This box stands on a motor's housing and carries its power receptacle, facing up. x runs rearward and y sideways from the box's centre, in mm.
- Housing: flat top, 54 wide, which can be tapped. Soft sheet, 1.25 thick, seals the joint and is to be squeezed to 1.0.
- Receptacle: 38 square flange, four M3 screws on a 29.4 square; its contacts reach 11 below the seat. Its gasket, with 4.6 holes for the screws, is squeezed from 1.0 to 0.8. The shell must be earthed through this box.
- A phase plug, in a crosswise slot 24 × 8.5 at x = 11.3, stands 1.5 above the housing. Its leads need 10 to bend.
- Earth lug: screwed to the housing at x = −7, y = 0; its lead rises at y = −6.5.
- Two leads leave rearward through a rubber block, 12 wide at its foot, 5.5 high, flanks at 15 degrees.
- Coolant spray, 100 °C. 20,000 a year.

Wells, windows and flutes in one small metal box call for die casting, here A380, with draft on every wall except the sides of the 1 mm pads underneath. Those are drawn straight and must get 2 degrees before the die is made.

The box is 39.5 mm long, just over the receptacle's flange, and 23.5 mm high, which leaves the phase leads more than 12 mm between plug and contacts. The floor is open over the plug and the earth lug, and an arch in the rear wall takes the rubber block.

Four M3 screws hold it down. Two stand inside the well and are reached before the receptacle goes on. The other two sit on a foot along one side, in flutes that let their heads down beside the wall.

Under the screws, pads 1 mm high meet the housing. They set the sheet's squeeze at 20 % however hard the screws are pulled, and they carry the earth.

On top, four bare pads, 4.4 mm across and 0.8 mm high, reach through the gasket's holes. Together with toothed washers that bite through the shell's paint, they earth it, and they limit the squeeze there too. These pads are faced after casting.

The part in CadQuery (millimetres):

```python
"""Pedestal. z = 0 is the underside of its floor, 1 above the housing; the pads under the screws reach down to z = -1."""

from math import cos, radians, sin, tan
import cadquery as cq

DRAFT, CORE_DRAFT, CAST_R = 1, 2, 0.5  # die castings: draft outside and inside, inside corners
PITCH = {2: 0.4, 2.5: 0.45, 3: 0.5, 4: 0.7, 6: 1}  # ISO metric coarse
CLEAR = {2: 2.4, 2.5: 2.9, 3: 3.4, 4: 4.5, 6: 6.6}  # ISO 273 medium
DRILL_POINT = 140
CORE_AT = 35.5
CORE_L = 64
CHEEK_H = 9.5
RING_AT = CORE_AT + CORE_L + CHEEK_H
RING_T = 2
PHASE_SOCKET = (18, 7.5, 6.6)
PHASE_PLUG_AT = RING_AT + RING_T + PHASE_SOCKET[2] / 2
SHELL_HOLES = 29.4
SHELL_THREAD = 8.5
WELL_W, WELL_BOSS_R = 32, 3.8  # the room under a receptacle
GASKET_GAP = 0.8
EARTH_PAD_D = 4.4  # the power receptacle is screwed down on four bare pads, through the holes in its gasket
PEDESTAL_AT, PEDESTAL_L, PEDESTAL_W, PEDESTAL_H, PEDESTAL_R = 103, 39.5, 43, 23.5, 2
MAT_GAP = 1
FOOT_L, FOOT_Y, FOOT_T, FLUTE_R, WEB_W, WEB_H = 38, -26.5, 3, 4.3, 11, 7
FLUTED_W, FLUTED_STEP = 35.5, 2.5  # the fluted side stands out of the pedestal's square
FOOT_SCREWS = [(-12, -22), (12, -22)]
INNER_PITCH, INNER_Y, INNER_STOP_W, FOOT_STOP_W = 7, 12, 6, 8
INNER_SCREWS = [(side * INNER_PITCH / 2, INNER_Y) for side in (-1, 1)]
LEAD_SLOT_X, LEAD_SLOT = PHASE_PLUG_AT - PEDESTAL_AT, (24, 8.5)  # for the phase plug
EARTH_SCREW = (-7, 0)
LUG_REACH = 6.5
EARTH_WINDOW_D = 10
ARCH_W = 12
ARCH_H = 5.5
ARCH_SLOPE = 15
SHELL_SCREWS = [(i * SHELL_HOLES / 2, j * SHELL_HOLES / 2) for i, j in ((1, 1), (-1, 1), (-1, -1), (1, -1))]


def slope(height, angle):
    return height * tan(radians(angle))


def drafted(sketch, height, angle):
    """An upright prism whose sides lean in by angle."""
    base = sketch.reset().faces().val().outerWire()
    end = base.offset2D(-slope(height, angle))[0].translate(cq.Vector(0, 0, height))
    return cq.Workplane(obj=cq.Solid.makeLoft([base, end], True))


def drill_depth(d, thread_l):
    return thread_l + 2 * PITCH[d]


def point_length(d):
    return d / 2 / tan(radians(DRILL_POINT / 2))


def tapped_hole(d, thread_l):
    """The room of a tapped hole that runs from z = 0 toward -z and ends in the drill's point."""
    core, depth = d - PITCH[d], drill_depth(d, thread_l)
    return (
        cq.Workplane("XZ")
        .polyline([(0, 0), (d / 2, 0), (d / 2, -thread_l), (core / 2, -thread_l), (core / 2, -depth), (0, -depth - point_length(core))])
        .close()
        .revolve(360, (0, 0), (0, 1))
    )


def rounded_rectangle(length, width, r):
    return cq.Sketch().rect(length, width).vertices().fillet(r).reset()


def pedestal_block():
    """The drafted outside: a rounded square, and the fluted side that stands out of it."""
    x, back = PEDESTAL_L / 2 - PEDESTAL_R, PEDESTAL_W / 2 - PEDESTAL_R
    front = FLUTED_STEP - back
    overlap = 5  # of the two halves

    def on_corner(y, angle):
        return x + PEDESTAL_R * cos(radians(angle)), y + PEDESTAL_R * sin(radians(angle))

    # The front corners run on into the fluted side, so that they still meet it where the draft has narrowed it
    end = on_corner(front, -120)
    square = (
        cq.Workplane()
        .moveTo(-overlap, PEDESTAL_W / 2)
        .lineTo(x, PEDESTAL_W / 2)
        .threePointArc(on_corner(back, 45), (PEDESTAL_L / 2, back))
        .lineTo(PEDESTAL_L / 2, front)
        .threePointArc(on_corner(front, -60), end)
        .lineTo(-overlap, end[1] + slope(end[0] + overlap, 30))
        .close()
        .extrude(PEDESTAL_H, taper=DRAFT)
        .mirror("YZ", union=True)
    )
    fluted = (
        cq.Workplane(origin=(0, -PEDESTAL_W / 4, 0))
        .rect(FLUTED_W, PEDESTAL_W / 2)
        .extrude(PEDESTAL_H, taper=DRAFT)
    )
    block = square.union(fluted)
    flute_r = FLUTE_R - 0.4
    for screw in FOOT_SCREWS:
        flute = cq.Solid.makeCone(flute_r, flute_r + slope(PEDESTAL_H, DRAFT), PEDESTAL_H, cq.Vector(*screw, 0))
        block = block.cut(cq.Workplane(obj=flute))
    return block


def well_outline():
    return (
        cq.Sketch()
        .rect(WELL_W, WELL_W)
        .push(SHELL_SCREWS)
        .circle(WELL_BOSS_R, mode="s")
        .reset()
        .clean()
        .vertices()
        .fillet(1.5)
        .reset()
    )


def pedestal_windows():
    """The floor's openings for the phase plug and for the earth lug."""
    lead = cq.Workplane().center(LEAD_SLOT_X, 0).slot2D(*LEAD_SLOT, 90).extrude(FOOT_T, taper=CORE_DRAFT)
    earth = (
        cq.Workplane()
        .center(EARTH_SCREW[0], EARTH_SCREW[1] - LUG_REACH / 2)
        .slot2D(LUG_REACH + EARTH_WINDOW_D, EARTH_WINDOW_D, 90)
        .extrude(FOOT_T, taper=CORE_DRAFT)
    )
    return lead.union(earth)


def arch_outline():
    """Its flanks lean in, so that the screws squeeze the rubber block all round."""
    foot, height = ARCH_W / 2, ARCH_H
    crown = foot - slope(height, ARCH_SLOPE)
    return (
        cq.Sketch()
        .polygon([(-foot, 0), (foot, 0), (crown, height), (-crown, height), (-foot, 0)])
        .vertices(">Y")
        .fillet(1.5)
        .reset()
    )


def arch(start, end):
    return cq.Workplane("YZ", origin=(start, 0, 0)).placeSketch(arch_outline()).extrude(end - start)


PEDESTAL_ARCH = (LEAD_SLOT_X, PEDESTAL_L / 2)


def pedestal_casting():
    pads = (
        cq.Workplane(origin=(0, 0, PEDESTAL_H))
        .pushPoints(SHELL_SCREWS)
        .circle(EARTH_PAD_D / 2)
        .extrude(GASKET_GAP, taper=CORE_DRAFT)
    )
    foot = (
        cq.Workplane(origin=(0, FOOT_Y / 2, 0))
        .placeSketch(rounded_rectangle(FOOT_L, -FOOT_Y, PEDESTAL_R))
        .extrude(FOOT_T, taper=CORE_DRAFT)
    )
    web = (
        cq.Workplane(origin=(0, -PEDESTAL_W / 2, FOOT_T))
        .rect(WEB_W, 6)
        .extrude(WEB_H - FOOT_T, taper=12)
    )
    body = pedestal_block().union(pads).union(foot).union(web)
    # Well and floor
    well = (
        drafted(well_outline(), PEDESTAL_H - FOOT_T, DRAFT * 1.5)
        .faces(">Z")
        .edges()
        .fillet(CAST_R)
        .rotate((0, 0, 0), (1, 0, 0), 180)
        .translate((0, 0, PEDESTAL_H))
    )
    body = body.cut(well).cut(pedestal_windows()).cut(arch(*PEDESTAL_ARCH))
    # Stops under the screws
    foot_stop = (
        cq.Workplane(origin=(0, FOOT_Y + FOOT_STOP_W / 2, 0))
        .placeSketch(rounded_rectangle(FOOT_L, FOOT_STOP_W, PEDESTAL_R))
        .extrude(-MAT_GAP)
    )
    inner_stop = (
        cq.Workplane(origin=(0, INNER_Y, 0))
        .slot2D(INNER_PITCH + INNER_STOP_W, INNER_STOP_W)
        .extrude(-MAT_GAP)
    )
    return body.union(foot_stop).union(inner_stop)


pedestal = pedestal_casting()
for x, y in SHELL_SCREWS:
    pedestal = pedestal.cut(tapped_hole(3, SHELL_THREAD).translate((x, y, PEDESTAL_H + GASKET_GAP)))
pedestal = pedestal.cut(
    cq.Workplane(origin=(0, 0, -FOOT_T - 1))
    .pushPoints(FOOT_SCREWS + INNER_SCREWS)
    .circle(CLEAR[3] / 2)
    .extrude(2 * (FOOT_T + 1))
)

result = pedestal
```
